Two of these hold the foot of a pallet truck's lift cylinder to the 10 mm rear wall of its body, one on each side of the cylinder's 40 mm wide eye. Take the lower edge of the wall's rear face as datum. The 25 mm foot pin lies 72 mm behind the wall and 53 mm up. A cross tube, 40 mm deep, runs along the wall with its underside 548 mm up. The cylinder's body, 73 mm across, begins 44 mm from the pin and leans back between 10° and 15° from upright as it works. At the relief valve it pushes down with 40.5 kN, shared by the pair. The truck works indoors, and 240 pieces are needed a year.

Each rib takes about 20 kN, 72 mm out from a wall only 10 mm thick. A short lug would put that moment into one spot of the wall. So the rib has a spine 36 mm deep that runs the full 548 mm up to the cross tube and spreads the load along its weld.

The nose reaches 100 mm from the wall and stops 28 mm above the pin, below the cylinder's body. Where it leaves the spine it is about 81 mm high and 12 mm thick: 19,600 x 36 / (12 x 81² / 6) = 54 MPa. The pin presses on its seat with 20,250 / (25 x 12) = 68 MPa. S235 is enough for both.

The outline is laser cut. The pin's seat is reamed through both ribs after welding, so that they line up, and a small lead-in helps the pin enter.

The part in OpenSCAD (millimetres):

```openscad
// Foot rib, drawn from the side in the truck's coordinates: the wall's rear face is at x = 568, and its lower edge at y = 227.

$fn = 96;
eps = 0.01;

// rear wall: front face and thickness
REAR_X = 558;
REAR_T = 10;
FLOOR_Z = 227;
CROSS_Z = 805;  // middle of the cross tube, which is 60 high
RAM_PIN_D = 25;
RAM_FOOT = [640, 280];
RIB_T = 12;

back = REAR_X + REAR_T;
x = RAM_FOOT[0];
z = RAM_FOOT[1];

function xy(p) = [p[0], p[1]];
function unit(v) = v / norm(v);

// Points of the arc of radius r that rounds corner b between a and c.
function rounded(a, b, c, r) =
    let (
        u = unit(a - b),
        v = unit(c - b),
        half = acos(u * v) / 2,
        centre = b + unit(u + v) * r / sin(half),
        start = b + u * r / tan(half) - centre,
        from = atan2(start[1], start[0]),
        sweep = sign(cross(b - a, c - b)) * (180 - 2 * half),
        steps = ceil($fn * abs(sweep) / 360)
    )
    [for (i = [0:steps]) centre + r * [cos(from + sweep * i / steps), sin(from + sweep * i / steps)]];

// A polygon of [x, y, radius] corners; radius 0 keeps the corner sharp.
module outline(points) {
    n = len(points);
    polygon([
        for (i = [0:n - 1])
            let (
                a = xy(points[(i + n - 1) % n]),
                b = xy(points[i]),
                c = xy(points[(i + 1) % n]),
                r = points[i][2]
            )
            each (r > 0 ? rounded(a, b, c, r) : [b])
    ]);
}

// A through hole with a 90 degree countersink or lead-in at top.
module sunk(d, mouth, top) {
    translate([0, 0, -eps])
        cylinder(h = top + 2 * eps, d = d);
    translate([0, 0, top - mouth / 2])
        cylinder(h = mouth / 2 + eps, r1 = 0, r2 = mouth / 2 + eps);
}

difference() {
    linear_extrude(RIB_T)
        outline([
            [back, FLOOR_Z, 0],
            [back + 36, FLOOR_Z, 30],
            [x + 28, z - 30, 20],
            [x + 28, z + 28, 20],
            [back + 36, z + 28, 12],
            [back + 36, CROSS_Z - 30, 0],
            [back, CROSS_Z - 30, 0]
        ]);
    translate(RAM_FOOT)
        sunk(RAM_PIN_D, RAM_PIN_D + 1, RIB_T);
}
```
